Inside an electric cylinder of 50 mm bore, this piece joins ball nut to hollow rod and carries the guides; 180 a year. From the nut's flange face, the nut's body enters 32 mm deep at 28 mm diameter, with four M5 screws on a 38 mm circle and a 16 mm screw running on through; seen from the rod, an M5 screw stands 22.5° anticlockwise of each key, which turns the nut's grease hole to the barrel's port; the rod, 32 mm outside, has an M32 × 1.5 thread 18 mm long at its foot, then an 8 mm neck. It also holds an acetal band (46 mm inside, 49.82 outside, 20 long), a split magnet ring (41 × 49 × 4), and two opposite acetal keys, 8 wide, 28 long and 6 high, that reach 27.7 mm from the axis into the barrel's grooves. A polyurethane bumper round the rod (31 × 42 × 10) lies on the piston's far face, 72 mm from the flange face, and ends the outward stroke. The drive's thrust peaks at 4 kN, the band takes 6.7 kN sideways in an emergency stop, screw torque is 3.8 N m, and air must escape from the rod. In a powered overrun onto a second bumper, under the nut, the ball nut carries up to 11 kN, with 10.3 N m of torque.

Only the acetal touches the barrel, so the body can be uncoated 6061, turned from both ends. At 49.4 mm it stays 0.3 mm off the bore all round, while the band has 0.09.

The band sits at the nut's end, on a 46 mm seat that the nut's flange closes. Its 6.7 kN spread over 20 × 46 mm of that seat is about 7 MPa.

The rod screws into 16 mm of thread. Above it, a 10 mm plain pilot takes the rod's bending, and a 6 mm relief between the two keeps the thread's crests off the rod's neck. An M5 set screw locks the joint.

The keys are pressed into two round-ended pockets, 3 mm deep. They share 3.8 N m at about 26 mm radius, or 73 N each; the overrun's 10.3 N m make it about 200 N. The magnet ring has its own groove near the rod's end, and a 2.5 mm cross hole lets the rod's air out. The whole is 72 mm long.

The part in build123d (millimetres):

```python
"""Piston. Joins ball nut and rod, and carries the wear band, the guide keys and the magnet ring"""

import math
from build123d import *

PITCH = {3: 0.5, 4: 0.7, 5: 0.8, 6: 1, 8: 1.25, 10: 1.5, 12: 1.75}
TAP_DRILL = {3: 2.5, 4: 3.3, 5: 4.2, 6: 5, 8: 6.8, 10: 8.5, 12: 10.2}
NUT_M = 5
PISTON_LOCK_M = 5
RELIEF_W = 3
RELIEF_CLEAR = 0.25
LEAD_IN = 0.5
DRILL_POINT = 140
ROD_D = 32
KEY_TURN = 45  # from the side load's direction to the keys, so that the band bears on 35 degrees of plain bore each way
ROD_VENT_D = 2.5
NUT_D = 28
NUT_PCD = 38
NUT_THREAD = 13
NUT_TURN = 22.5  # turns its grease hole to the barrel's port
PISTON_D, PISTON_L, PISTON_NUT_DEPTH, PISTON_WEB, PISTON_THROAT, PISTON_PILOT = 49.4, 72, 32.5, 4.5, 18, 10
PISTON_THREAD_Z = PISTON_L - PISTON_PILOT - 2 * RELIEF_W  # a relief between pilot and thread keeps the crests off the rod's neck
BAND_SEAT_D = 46
BAND_SEAT_L = 20.2
GUIDE_W = 8
GUIDE_L = 28
GUIDE_H = 6
GUIDE_Z = 41
GUIDE_FLOOR = 21.7
MAGNET_RING, MAGNET_GROOVE_W, MAGNET_Z, PISTON_LOCK_Z = (49, 41, 4), 4.15, 61, 51
ROD_FOOT_M = ROD_D
DOWN = (Align.CENTER, Align.CENTER, Align.MAX)
FLIP = Rot(180, 0, 0)


def half_section(*points):
    """The half section (radius, z) of a turned piece, to be revolved about Z."""
    with BuildSketch(Plane.XZ) as sketch:
        Polygon(*points, align=None)
    return sketch.sketch


def point_length(d):
    return d / 2 / math.tan(math.radians(DRILL_POINT / 2))


def drilled_hole(d, depth):
    Hole(d / 2, depth)
    with Locations((0, 0, -depth)):
        Cone(0, d / 2, point_length(d), align=DOWN, mode=Mode.SUBTRACT)


def drill_depth(m, thread):
    return thread + 3 * PITCH[m]


def tapped_hole(m, thread):
    Hole(m / 2, thread)
    drilled_hole(TAP_DRILL[m], drill_depth(m, thread))


def underneath(points, z=0):
    return Locations(*[Pos(x, y, z) * FLIP for x, y in points])


def circle_points(pcd, count, start=0):
    return [(pcd / 2 * math.cos(math.radians(start + k * 360 / count)), pcd / 2 * math.sin(math.radians(start + k * 360 / count))) for k in range(count)]


PISTON_HOLES = circle_points(NUT_PCD, 4, NUT_TURN + 45 - KEY_TURN)
PISTON_VENT_Z = PISTON_NUT_DEPTH + PISTON_WEB / 2

R, seat, nut, rod, c = PISTON_D / 2, BAND_SEAT_D / 2, NUT_D / 2, ROD_FOOT_M / 2, LEAD_IN
floor, relief = PISTON_NUT_DEPTH + PISTON_WEB, ROD_FOOT_M / 2 + RELIEF_CLEAR
groove, sides = MAGNET_RING[1] / 2, [Plane.YZ, Plane.YZ.rotated((0, 0, 180))]
with BuildPart() as piston:
    revolve(half_section(
        (nut + c, 0), (seat - c, 0), (seat, c), (seat, BAND_SEAT_L),  # seat of the wear band
        (R, BAND_SEAT_L), (R, MAGNET_Z), (groove, MAGNET_Z), (groove, MAGNET_Z + MAGNET_GROOVE_W),  # groove of the magnet ring
        (R, MAGNET_Z + MAGNET_GROOVE_W), (R, PISTON_L - c), (R - c, PISTON_L),
        (rod + c, PISTON_L), (rod, PISTON_L - c), (rod, PISTON_L - PISTON_PILOT),  # pilot for the rod
        (relief, PISTON_L - PISTON_PILOT), (relief, PISTON_THREAD_Z),
        (rod, PISTON_THREAD_Z), (rod, floor + RELIEF_W), (relief, floor + RELIEF_W), (relief, floor),  # its thread
        (PISTON_THROAT / 2, floor), (PISTON_THROAT / 2, PISTON_NUT_DEPTH),
        (nut, PISTON_NUT_DEPTH), (nut, c)), Axis.Z)  # seat of the ball nut
    with underneath(PISTON_HOLES):
        tapped_hole(NUT_M, NUT_THREAD)
    with BuildSketch(*[side.offset(GUIDE_FLOOR) for side in sides]):
        with Locations((0, GUIDE_Z)):
            SlotOverall(GUIDE_L, GUIDE_W, rotation=90)
    extrude(amount=GUIDE_H, mode=Mode.SUBTRACT)
    with Locations(Pos(0, -R, PISTON_LOCK_Z) * Rot(90, 0, 0)):
        Hole(PISTON_LOCK_M / 2, R / 2)  # tapped, for the set screw that locks the rod
    with Locations(Pos(0, R, PISTON_VENT_Z) * Rot(-90, 0, 0)):
        Hole(ROD_VENT_D / 2, R)  # vents the inside of the rod

result = piston.part
```
